On the front of a large air cylinder we need a plate for the travel stops to hit. Datum is the piston rod's axis. The cylinder's end is 270 mm square. A rod lock sits on it with a 260 mm square foot, and its 160 mm round body must pass through your plate. Four M20 screws on a 220 mm square hold plate and lock together. Two M16 rods run parallel to the piston rod, 160 mm either side of it, and slide through the plate in plastic bushes 21 mm outside and 12 long. Rubber buffers, 40 mm across, on these rods strike the plate from both sides. In the worst case they push it away from the cylinder with 22.5 kN, shared equally. Indoor use, 100 a year.

Each rod's buffer pushes midway between two M20 screws, 220 mm apart, but 50 mm outside their line. If the screws' clamping is left out, the plate bends there with 5.6 kN × 110 mm = 620 Nm. Between the window and the ear's end, less the bush hole, 86 mm of steel is left. In 12.7 mm S355 that is 2,300 mm³ and about 270 MPa. The ear also bends over the screws' line, with 11.25 kN × 50 mm = 560 Nm. There 270 mm less two 22 mm holes leaves 226 mm, which is 6,100 mm³ and 93 MPa, crosswise to the first stress and of opposite sign. If both peaks met at one point, they would equal √(270² + 93² + 270 × 93) = about 330 MPa: high, but under the 355 MPa yield.

The body covers the 270 mm cylinder end. Two tapered ears run out to 192 mm from the axis, 12 mm past the buffers' rims, and the taper drops steel that carries little. A 170 mm window leaves 5 mm round the lock's body. The outline is laser-cut. The two 21 mm holes are then reamed for the bushes, which lie within the plate's thickness, so the buffers meet steel on both faces.

The part in OpenSCAD (millimetres):

```openscad
// Cap plate.

$fn = 192;

eps = 0.01;

T13 = 12.7;
CLEAR_20 = 22;
// the air cylinder's end: its width and its screw spacing
LIFT_CYL_WIDTH = 270;
LIFT_CYL_SCREWS = 220;
TRAVEL_ROD_AT = 160;
CAP_WINDOW = 170;
TRAVEL_BUSH_OD = 21;

half = LIFT_CYL_WIDTH / 2;
ear = TRAVEL_ROD_AT + 32;
edge = [[-half, -half, 20], [-30, -ear, 30], [30, -ear, 30], [half, -half, 20]];

function xy(p) = [p[0], p[1]];
function unit(v) = v / norm(v);

// Arc that rounds corner p, between its neighbours a and b, counterclockwise.
function corner_arc(a, p, b, r, steps = 16) =
    let (
        u = unit(a - p),
        v = unit(b - p),
        h = acos(u * v) / 2,
        c = p + unit(u + v) * r / sin(h),
        t = p + u * r / tan(h) - c,
        start = atan2(t[1], t[0]),
        sweep = 180 - 2 * h
    )
    [for (k = [0 : steps])
        let (angle = start + sweep * k / steps)
        c + r * [cos(angle), sin(angle)]];

// A flat convex outline; the third number rounds that corner.
module outline(points) {
    n = len(points);
    polygon([
        for (i = [0 : n - 1])
            each corner_arc(
                xy(points[(i + n - 1) % n]),
                xy(points[i]),
                xy(points[(i + 1) % n]),
                points[i][2]
            )
    ]);
}

module hole(d) {
    translate([0, 0, -eps])
        cylinder(d = d, h = T13 + 2 * eps);
}

difference() {
    linear_extrude(height = T13)
        outline(concat(edge, [for (p = edge) [-p[0], -p[1], p[2]]]));

    hole(CAP_WINDOW);

    for (x = [-1, 1], y = [-1, 1])
        translate([x * LIFT_CYL_SCREWS / 2, y * LIFT_CYL_SCREWS / 2, 0])
            hole(CLEAR_20);

    for (y = [-1, 1])
        translate([0, y * TRAVEL_ROD_AT, 0])
            hole(TRAVEL_BUSH_OD);
}
```
